Beside a granite table, a groove holds the guide of a moving bridge, and a fixed cover must roof it. From the table's top edge at mid-length, the groove's wall drops 92 mm, with M4 threads 10 mm down at x -690, -470, 160, 440 and 720. A moving carrier passes at height 34, from y -69 outward, and below height 0 it fills the groove to 10 mm from the wall, sloping back from there to 21 mm at height 11; its neck rises beyond y -127, and a leg sweeps over at height 48. The front end plate (x -811 to -803) has its top at 38, sloping to 0 at the wall, with an M3 thread at y -65; the rear plate, at x 803, does not slope. A cap covers the front plate's outer face, and a side cover shuts the groove opposite the wall; both unscrew. Two guard plates hang from the fixed cover, by M4 screws 49 mm down at x ±744 and ±794. It must take 150 N from a hand and come off with the bridge in place. 300 a year.

The roof has to lie between heights 34 and 48 and can be held almost only along the table's edge, so it is a long shelf: a flange down the groove's wall, a slope, and a flat top at height 40 that ends at y -121, 6 mm from the neck. The section is the same over the whole 1614 mm. With the side cover, the front cap and the guards off and its own screws out, the strip slides off forward over the front plate.

I laser-cut it from 2 mm DC01, fold it twice and powder-coat it. The flange is 62 mm high, which also reaches the guards' screws past the ends of the stone.

A hand on the free edge is the hard case. If 400 mm of length shares 150 N at 121 mm, the stress is 68 MPa and the edge sags about 2.5 mm. The carrier passes 4 mm below, so it should stay clear; that needs a test.

The model, in CadQuery:

```python
"""Inner strip."""

import math
import cadquery as cq

GROOVE_Y = -345
CHANNEL_X, PLATE_T, CHANNEL_TOP, CHANNEL_FLOOR, COVER_T = 803, 8, 800, 560, 2
CHANNEL_END = CHANNEL_X + PLATE_T
INNER_STRIP = [(GROOVE_Y, 700), (GROOVE_Y, 762, 4), (-385, CHANNEL_TOP, 4), (-466, CHANNEL_TOP)]
GUARD_HOLES = ((8, 151), (58, 151))
CLEARANCE = {3: 3.4, 4: 4.5, 5: 5.5, 6: 6.6, 8: 9}

STRIP_SCREWS = [(x, 750) for x in (-690, -470, 160, 440, 720)]
GUARD_SCREWS = [(end * (CHANNEL_X - 1 - x), CHANNEL_FLOOR + z) for end in (-1, 1) for x, z in GUARD_HOLES]
STRIP_SCREW_Y = -410


def make_inner_strip():
    """Roofs the groove beside the table, and slides out to the front (-x). The table's top edge lies at y -345, z 760, with its mid-length at x 0."""
    foot, low, high, lip = INNER_STRIP

    # the inside of the sheet, whose corners lie on the bisectors of the bends
    bend = math.atan2(low[0] - high[0], high[1] - low[1])
    low_inside = (low[0] - COVER_T, low[1] - COVER_T * math.tan(bend / 2))
    high_inside = (high[0] - COVER_T * math.tan((math.pi / 2 - bend) / 2), high[1] - COVER_T)

    strip = (
        cq.Workplane("YZ", origin=(-CHANNEL_END, 0, 0))
        .polyline([
            foot, low[:2], high[:2], lip,
            (lip[0], lip[1] - COVER_T), high_inside, low_inside, (foot[0] - COVER_T, foot[1]),
        ])
        .close()
        .extrude(CHANNEL_END + CHANNEL_X)
    )

    # bends
    middle = (CHANNEL_X - CHANNEL_END) / 2
    for (y, z), r in (
        (low[:2], low[2] + COVER_T),
        (high[:2], high[2] + COVER_T),
        (low_inside, low[2]),
        (high_inside, high[2]),
    ):
        strip = strip.edges(cq.selectors.NearestToPointSelector((middle, y, z))).fillet(r)

    # clearance holes
    side_holes = (
        cq.Workplane("XZ", origin=(0, GROOVE_Y, 0))
        .pushPoints(STRIP_SCREWS + GUARD_SCREWS)
        .circle(CLEARANCE[4] / 2)
        .extrude(COVER_T)
    )
    lip_hole = (
        cq.Workplane("XY", origin=(-(CHANNEL_X + PLATE_T / 2), STRIP_SCREW_Y, CHANNEL_TOP - COVER_T))
        .circle(CLEARANCE[3] / 2)
        .extrude(COVER_T)
    )
    return strip.cut(side_holes).cut(lip_hole)


result = make_inner_strip()
```
